Design the base of a short upright that supports one corner of a heavy unit on a pallet. The upright is a 130 mm square stainless tube with a 3 mm wall, and it is welded on. The base bolts to the pallet's flat 4 mm top so that the upright can be changed for another product.

From the tube's centre, the pallet has 9 mm holes at 0 and ±40 mm across and ±80 mm along. On the outer side its flat ends 54 mm across from that centre, where the sheet bends down, and its edge is at 63 mm. M8 cap screws go in from above, and their 13 mm heads need room for a key.

The upright presses down with up to 5.2 kN. Braking at 1.2 m/s² adds about 0.6 kN sideways, 140 mm above the pallet. Nothing here may be painted. Quantity: 120 a year.

The tube's outer wall stands past the pallet's flat, so the base carries that wall's share of the weight back by bending. Half the load, 2.6 kN, at 9.5 mm beyond the flat gives 25 N m, or about 12 MPa in a plate 188 mm long and 8 mm thick. The braking moment is larger: 0.6 kN x 140 mm = 84 N m. Over screw rows 160 mm apart that is about 530 N a row, which is little for three M8 screws.

I use a flat 304 plate, laser-cut, 8 mm thick. That is more than the load needs, but it helps the base stay flat when the tube is welded on.

The plate is 134 mm wide, which leaves a 2 mm ledge beside the tube for the weld. It is 188 mm long, so the six 9 mm holes lie outside the tube. The screw heads then clear the tube's face by 8.5 mm. A 104 mm opening inside the tube saves about half a kilogram without touching the loaded rim. Corners are rounded to 4 mm.

The model, in OpenSCAD:

```openscad
// Short foot.

$fn = 192;

FOOT_T = 8;
FOOT_RIM = 13; // the feet are open inside their uprights
SHORT = [130, 130];
SHORT_BOLTS = [80, 160];
CLEAR_M8 = 9;

eps = 0.01;

SIDES = [1, -1];

function foot_bolts(pitch, x = 0, y = 0) =
    [for (s = SIDES, k = [-1, 0, 1]) [x + k * pitch[0] / 2, y + s * pitch[1] / 2]];

module holes(points, d, t) {
    for (p = points)
        translate([p[0], p[1], -eps])
            cylinder(d = d, h = t + 2 * eps);
}

// A flat plate with rounded corners.
module plate(size, t, radius) {
    linear_extrude(height = t)
        offset(r = radius)
            square([size[0] - 2 * radius, size[1] - 2 * radius], center = true);
}

module short_foot() {
    difference() {
        plate([SHORT[0] + 4, SHORT_BOLTS[1] + 28], FOOT_T, 4);
        holes(foot_bolts(SHORT_BOLTS), CLEAR_M8, FOOT_T);
        holes([[0, 0]], SHORT[0] - 2 * FOOT_RIM, FOOT_T);
    }
}

short_foot();
```
